This part fixes a skateboard's steering truck under the deck, on a flat strip 60 mm wide, with four M5 screws 63.5 mm along by 41.3 mm across. From the middle of that pattern, a kingpin's seat for a 27 mm cup washer lies 17.8 mm toward the board's middle and 27.6 mm down; the pin leans 14 degrees, lower end outward. It is 50.8 mm long under a 14 x 4.5 mm head, with 9.7 mm splines over its first 8 mm, and the parts and nut below the seat take 36.9 mm. A polyurethane pivot cup, 16.3 mm across and 11.5 mm deep before its 118 degree point, has its mouth 18.5 mm outward and 25.7 mm down, and leans 22 degrees, upper end outward. A landing pushes up with 2 kN on the cup and 1.1 kN on the seat; 100,000 a year.

Two slanted seats 36 degrees apart, on a flat flange, suit a casting, and 100,000 a year pays for a die. I use A356 aluminium, gravity die cast deck side up, so that the die forms the kingpin's seat and the socket's mouth. The risers then stand on the deck face, where one flat cut removes them.

The flange is 82 x 57 x 6.5 mm. A kingpin boss and a pivot housing grow from it, joined by a saddle, with 2 degrees of draft on the flange.

An 18 mm wide hollow in the deck face takes the kingpin's head and thins the metal there. It leaves 11.5 mm under the head, so the pin stands 50.8 - 36.9 - 11.5 = 2.4 mm beyond its nut, about two threads. The pin's hole is 9.6 mm: the splines bite, and hold the pin with its nut off. The socket is drilled to 16 mm, which grips the cup by 0.3 mm.

CAD program (FreeCAD, mm):

```python
"""Baseplate. The origin is the middle of the hole pattern, on the deck."""

import FreeCAD as App
import Part
from FreeCAD import Vector
from math import radians, sin, tan

DECK_Z = 79.5  # underside above the floor
WHEELBASE, HOLES_X, HOLES_Y, HOLE_D = 352, 63.5, 41.3, 5.2
WHEEL_D = 52
AXLE_X = 215
KINGPIN_TILT = 14
BARREL_H = 14.5
PRELOAD = 0.8  # each bushing is squeezed so much by the kingpin nut
CUP_T = 1
RING_X = -18
RING_Z = 14.5
RING_WEB = 4
PIVOT_ANGLE = 36
PIVOT_REACH = 30
FLANGE_L, FLANGE_W, FLANGE_T, FLANGE_R, FLANGE_SHIFT = 82, 57, 6.5, 5, 1.5
BODY_ROOT_W, BODY_TIP_W, BOSS_R, HOUSING_R, SADDLE_R = 27, 22, 13, 11.5, 7
SOCKET_D, SOCKET_DEPTH, KINGPIN_HOLE, KINGPIN_GRIP, HOLLOW_W, HOLLOW_R = 16, 11.5, 9.6, 11.5, 18, 9  # the grip leaves two pitches of the kingpin beyond its nut
DRAFT = 2
PLATE_X = (WHEELBASE + HOLES_X) / 2
SEAT_Z = RING_WEB / 2 + BARREL_H - PRELOAD + CUP_T  # ring to the baseplate's seat


def frame_at(x, z, angle=0):
    """A frame at x and z, turned about Y."""
    return App.Placement(Vector(x, 0, z), App.Rotation(Vector(0, 1, 0), angle))


PLATE = frame_at(PLATE_X, DECK_Z)
HANGER = frame_at(AXLE_X, WHEEL_D / 2, -KINGPIN_TILT)
RING = HANGER * frame_at(RING_X, RING_Z)
SEAT = RING * frame_at(0, SEAT_Z)
SOCKET = HANGER * frame_at(0, 0, PIVOT_ANGLE) * frame_at(0, PIVOT_REACH)


def on_plate(frame, x, z=0):
    """x and z, on the baseplate, of a point of the seat's or the socket's frame."""
    p = (PLATE.inverse() * frame).multVec(Vector(x, 0, z))
    return p.x, p.z


def rounded_wire(corners, radii):
    """A closed polygon with a radius for each corner, 0 for a sharp one."""
    arcs = []
    for i, (p, r) in enumerate(zip(corners, radii)):
        a = (corners[i - 1] - p).normalize()
        b = (corners[(i + 1) % len(corners)] - p).normalize()
        half = a.getAngle(b) / 2
        middle = p + (a + b).normalize() * (r / sin(half) - r)
        arcs.append((r, p + a * (r / tan(half)), middle, p + b * (r / tan(half))))
    edges = []
    for i, (r, start, middle, end) in enumerate(arcs):
        edges.append(Part.LineSegment(arcs[i - 1][3], start).toShape())
        if r > 0:
            edges.append(Part.Arc(start, middle, end).toShape())
    return Part.Wire(edges)


def drafted_bar(length, width, depth):
    """A bar along X, down from z = 0, with draft on its two long sides."""
    x, top, tip = -length / 2, width / 2, width / 2 - depth * tan(radians(DRAFT))
    points = [Vector(x, -top, 0), Vector(x, top, 0), Vector(x, tip, -depth), Vector(x, -tip, -depth)]
    return Part.Face(Part.makePolygon([*points, points[0]])).extrude(Vector(length, 0, 0))


def plate_hollow():
    floor = [on_plate(SEAT, -HOLLOW_R, 35), on_plate(SEAT, -HOLLOW_R, KINGPIN_GRIP), on_plate(SEAT, HOLLOW_R + 1, KINGPIN_GRIP)]
    outline = [*floor, (4, -13.5), (16, -7), (32, -6), (35, floor[0][1]), floor[0]]
    profile = Part.makePolygon([Vector(x, -HOLLOW_W, z) for x, z in outline])
    hollow = Part.Face(profile).extrude(Vector(0, 2 * HOLLOW_W, 0))
    hollow = hollow.common(drafted_bar(FLANGE_L, HOLLOW_W, 20))
    return hollow.makeFillet(0.8, [e for e in hollow.Edges if e.CenterOfMass.z < -0.1])


def socket_bore(d=SOCKET_D):
    """What a 118 degree drill leaves, with its mouth at z = 0."""
    profile = Part.makePolygon([
        Vector(0, 0, 0),
        Vector(d / 2, 0, 0),
        Vector(d / 2, 0, SOCKET_DEPTH),
        Vector(0, 0, SOCKET_DEPTH + d / 2 / tan(radians(59))),
        Vector(0, 0, 0),
    ])
    return Part.Face(profile).revolve(Vector(0, 0, 0), Vector(0, 0, 1), 360)


drilled = True

boss, housing = on_plate(SEAT, -BOSS_R), on_plate(SOCKET, HOUSING_R)
lean_in, lean_out = tan(radians(KINGPIN_TILT)), tan(radians(PIVOT_ANGLE - KINGPIN_TILT))
bottom = boss[1] - 1

# Kingpin boss and pivot housing, with the saddle between them
plans = []
for z, width in ((-FLANGE_T, BODY_ROOT_W), (bottom, BODY_TIP_W)):
    x0, x1 = boss[0] - (z - boss[1]) * lean_in, housing[0] + (z - housing[1]) * lean_out
    y, r = width / 2, width / 2 - 1.5
    plan = [Vector(x0, -y, z), Vector(x1, -y, z), Vector(x1, y, z), Vector(x0, y, z)]
    plans.append(rounded_wire(plan, [FLANGE_R, r, r, FLANGE_R]))
plate = Part.makeLoft(plans, True)

corners = [on_plate(SEAT, -25), (0, 2 * bottom), on_plate(SOCKET, 25), on_plate(SOCKET, -25), on_plate(SEAT, 9.5)]
side = rounded_wire([Vector(x, -FLANGE_W, z) for x, z in corners], [0, 0, 0, SADDLE_R, 3])
plate = plate.cut(Part.Face(side).extrude(Vector(0, 2 * FLANGE_W, 0)))
boss_point = Vector(boss[0], 0, boss[1])
boss_edge = min(plate.Edges, key=lambda e: (e.CenterOfMass - boss_point).Length)
plate = plate.makeFillet(1.5, [boss_edge])  # runs on all round

# Flange
corner_x, corner_y = FLANGE_L / 2 - FLANGE_R, FLANGE_W / 2 - FLANGE_R
flange = [drafted_bar(2 * corner_y, FLANGE_L, FLANGE_T).rotated(Vector(0, 0, 0), Vector(0, 0, 1), 90)]
for x, y, angle in (
    (corner_x, corner_y, 0),
    (-corner_x, corner_y, 90),
    (-corner_x, -corner_y, 180),
    (corner_x, -corner_y, 270),
):
    corner = Part.makeCone(
        FLANGE_R - FLANGE_T * tan(radians(DRAFT)), FLANGE_R, FLANGE_T, Vector(0, 0, 0), Vector(0, 0, 1), 90
    )
    corner.Placement = App.Placement(Vector(x, y, -FLANGE_T), App.Rotation(Vector(0, 0, 1), angle))
    flange.append(corner)
flange = drafted_bar(2 * corner_x, FLANGE_W, FLANGE_T).multiFuse(flange).removeSplitter()
plate = plate.fuse(flange.translated(Vector(FLANGE_SHIFT, 0, 0)))

shoulder = min(plate.Faces, key=lambda f: abs(f.CenterOfMass.z + FLANGE_T))
inner = [w for w in shoulder.Wires if not w.isSame(shoulder.OuterWire)][0]
plate = plate.makeFillet(2, inner.Edges)
shoulder = min(plate.Faces, key=lambda f: abs(f.CenterOfMass.z + FLANGE_T))
plate = plate.makeFillet(0.8, shoulder.OuterWire.Edges)

# Hollow on the deck side, in which the kingpin's head lies
plate = plate.cut(plate_hollow())
if drilled:
    bore = socket_bore()
    bore.Placement = PLATE.inverse() * SOCKET
    plate = plate.cut(bore)
    kingpin_hole = Part.makeCylinder(KINGPIN_HOLE / 2, KINGPIN_GRIP + 1)
    kingpin_hole.Placement = PLATE.inverse() * SEAT
    plate = plate.cut(kingpin_hole)
    for x in (-HOLES_X / 2, HOLES_X / 2):
        for y in (-HOLES_Y / 2, HOLES_Y / 2):
            plate = plate.cut(Part.makeCylinder(HOLE_D / 2, FLANGE_T + 1, Vector(x, y, -(FLANGE_T + 1))))

result = plate
Part.show(result)
```
